- Stops a laser cutter's gantry at the end of its track, through a post with a rubber buffer.
- Datum: the rail's end, on top of a steel girder with a 9.5 mm wall.
- The post screws in with an M8 stud 12 mm long. Its axis lies 65 mm above the girder and its shoulder 3 mm beyond the rail's end.
- Room: the girder ends 89 mm beyond the rail's end. Bellows folds pass 15 mm to one side of the post's axis and 117 mm above the girder.
- Load: one drive's peak push, 1600 N along the post.
- It can be unscrewed, to run guide blocks off the rail.
- 120 a year.

The push acts 65 mm above the girder and tries to tip the stop backwards, so it needs length along the track more than width. A piece of S235 flat bar, 25.4 x 76.2 mm, sawn 78 mm high, gives that. It fits beside the folds with 2 mm to spare and ends 10 mm short of the girder's end.

Two M10 screws pass down through it into the girder's wall, 30 and 60 mm behind the front face. Tipping about the rear edge is 1600 x 65 = 104 N m, which the front screw holds with about 2 kN. That is little for an M10.

The M8 thread is 14.5 mm deep in the front face. The first screw hole starts 24.5 mm back, clear of the tap drill's 18 mm. Sawing, drilling and tapping are all the machining it takes.

The model, in build123d:

```python
"""Track stop.

The origin lies on top of the girder, under the post's axis and in the front face, 3 mm beyond the rail's end; y runs away from the rail, z up.
"""

from typing import NamedTuple
from build123d import *

X, Y, Z = Vector(1, 0, 0), Vector(0, 1, 0), Vector(0, 0, 1)
CUT = Mode.SUBTRACT
PITCH = {3: 0.5, 4: 0.7, 5: 0.8, 6: 1, 8: 1.25, 10: 1.5, 16: 2}
CLEARANCE = {3: 3.4, 4: 4.5, 4.2: 4.8, 5: 5.5, 6: 6.6, 8: 9, 10: 11, 16: 16.5}
TAP_DRILL = {3: 2.5, 4: 3.3, 5: 4.2, 6: 5, 8: 6.8, 10: 8.5, 16: 14}


class Screws(NamedTuple):
    """Equal screws: the spots where their heads bear, and the way that the heads face."""
    head: str
    d: float
    length: float
    way: Vector
    spots: list

    @property
    def name(self):
        return f"{self.head} screw {'' if self.head == 'Tapping' else 'M'}{self.d}x{self.length}"

    @property
    def places(self):
        return [Plane(spot, z_dir=self.way).location for spot in self.spots]

    def moved(self, place):
        way = (place * Pos(self.way)).position - place.position
        return self._replace(way=way, spots=[tuple((place * Pos(spot)).position) for spot in self.spots])

    def on(self, side):
        """The right side's screws on either side."""
        return self._replace(way=Vector(side * self.way.X, self.way.Y, self.way.Z), spots=[(side * x, y, z) for x, y, z in self.spots])


def grid(xs, ys, zs):
    listed = [v if isinstance(v, (list, tuple)) else [v] for v in (xs, ys, zs)]
    return [(x, y, z) for x in listed[0] for y in listed[1] for z in listed[2]]


def both(half, middle=0):
    return [middle - half, middle + half]


def caps(d, length, way, *spots):
    return Screws("Cap", d, length, way, grid(*spots))


def frame(origin, x_dir, z_dir):
    return Plane(origin, x_dir=x_dir, z_dir=z_dir).location


PLATE = 19.05


class Guide(NamedTuple):
    """A profile rail and its ball block."""
    width: float
    height: float
    waist: float
    screw: int
    sink: float
    top: float
    gap: float
    block_width: float
    block_length: float
    steel_length: float
    holes: float
    thread_depth: float


GUIDE_25 = Guide(23, 22, 16.6, 6, 9, 40, 5.5, 48, 84, 58, 35, 8)
FACING = 1.5
FRAME_TOP = 600
RAIL_SEAT = 617
FOOT_Z = RAIL_SEAT + GUIDE_25.top - FACING
EDGE_Z = FOOT_Z + PLATE / 2
POST_STUD = (8, 12, 3)  # thread, length, relief
TRACK_STOP = (25.4, 76.2, 78)  # wide, long, high; its buffer stands 70 past the stroke, and the fiber gantry brakes in 50
TRACK_STOP_SCREWS, TRACK_POST_AT = caps(10, 90, Z, 0, [30, 60], TRACK_STOP[2]), frame((0, 0, EDGE_Z - FRAME_TOP), X, -Y)


def block(xs, ys, zs, mode=Mode.ADD):
    with Locations((sum(xs) / 2, sum(ys) / 2, sum(zs) / 2)):
        Box(*(abs(b - a) for a, b in (xs, ys, zs)), mode=mode)


def drill(holes):
    """Holes in one go, each as its diameter, its two ends along the z of its places, and these."""
    drills = [place * Pos(0, 0, low) * Solid.make_cylinder(d / 2, high - low) for d, (low, high), places in holes for place in places]
    add(drills, mode=CUT, clean=False)


def clear(*patterns, extra=0):
    drill((CLEARANCE[screws.d] + extra, (-screws.length, 0), screws.places) for screws in patterns)


def tap(*patterns, through=None):
    """Tapped holes: blind, with the tap drill's run-on, or through to a depth under the head."""
    depths = [through or screws.length + 2 * PITCH[screws.d] for screws in patterns]
    drill((screws.d, (-depth, 0), screws.places) for screws, depth in zip(patterns, depths))
    if not through:
        drill((TAP_DRILL[screws.d], (-depth - 3 * PITCH[screws.d], 0), screws.places) for screws, depth in zip(patterns, depths))


wide, long, high = TRACK_STOP
with BuildPart() as stop:
    block(both(wide / 2), (0, long), (0, high))
    tap(caps(*POST_STUD[:2], Z, 0, 0, 0).moved(TRACK_POST_AT))
    clear(TRACK_STOP_SCREWS)

result = stop.part
```
